The input of a robot's waist reducer turns at up to 3,750 rpm with 3.6 N m, round a 25.5 mm harness tube that runs right through it. Along the shaft, from its inner end, sit a bearing of 30 mm bore from 0 to 7 mm, the reducer's wave generator from 29 to 38 (bore 33, with a flat 15.5 from the axis), a grease seal for a 38 mm shaft from 52.5 to 56.5, a bearing of 35 mm bore from 57.5 to 64.5, and a belt pulley from 69 to 83 with the same bore and flat as the wave generator. We need 300 a year.

The harness tube sets the bore: 27 mm leaves 0.75 mm all round. The wall is then only 1.5 mm at the inner bearing, but no torque passes there. Between pulley and wave generator the stress is under 2 MPa.

The diameters step up from both ends to a 38 mm collar. Bearing and wave generator go on from the inner end, and the second bearing and the pulley from the outer one. The wave generator stops against the collar at 38 mm. Journals are 0.01 mm over the bearings' bores for a light press.

Both driven seats have a milled flat 1 mm deep, because a keyway would cut too far into a 3 mm wall.

At 3,750 rpm the seal's lip runs at 7.5 m/s. The collar is therefore hardened and ground, and its end tapers over 1.8 mm so that the lip slides on unhurt. 42CrMo4 hardens well and is turned first.

The part in FreeCAD (millimetres):

```python
"""J1 shaft, the waist reducer's input. Its inner end lies at z = -41, and its outer end, with the pulley, at z = 42."""

import FreeCAD as App
import Part
from FreeCAD import Vector

TIGHT = 0.01  # grip of a bearing on its journal
BEARINGS = {"6806": (30, 42, 7), "6807": (35, 47, 7)}
J1_REACH = 13

# size 25
length = 48
wave = (-12, -3)
out_t = 14
bore = 27
seat_d = 33
flat_x = 15.5
collar = 38
bearing_z = 3.5
pulley_z = 15
wide = 14


def flat(at, z0, z1):
    """A flat along a shaft, at that distance from its axis."""
    return Part.makeBox(10, 40, z1 - z0, Vector(at, -20, z0))


reach = J1_REACH
inner, _, inner_w = BEARINGS["6806"]
outer, _, _ = BEARINGS["6807"]
shoulder = out_t - length
seat_z, edge = pulley_z + reach, 0.4
end, journal = seat_z + wide, bearing_z + reach
a, b, seat = (inner + TIGHT) / 2, (outer + TIGHT) / 2, seat_d / 2

# half section of (radius, z)
points = [
    (bore / 2, shoulder - inner_w),
    (a - edge, shoulder - inner_w),
    (a, shoulder - inner_w + edge),
    (a, shoulder),
    (seat + TIGHT - edge, shoulder),
    (seat + TIGHT, shoulder + edge),
    (seat + TIGHT, wave[1]),
    (collar / 2, wave[1]),
    (collar / 2, journal - 1.8),  # a long lead-in for the seal's lip
    (collar / 2 - 0.6, journal),
    (b, journal),
    (b, seat_z - edge / 2),
    (b - edge / 2, seat_z),
    (seat - TIGHT, seat_z),
    (seat - TIGHT, end - edge),
    (seat - TIGHT - edge, end),
    (bore / 2, end),
]
profile = Part.makePolygon([Vector(r, 0, z) for r, z in points + points[:1]])
shaft = Part.Face(profile).revolve(Vector(0, 0, 0), Vector(0, 0, 1), 360)
shaft = shaft.cut(flat(flat_x, shoulder, wave[1]))
shaft = shaft.cut(flat(flat_x, seat_z, end))

result = shaft.removeSplitter()
Part.show(result)
```
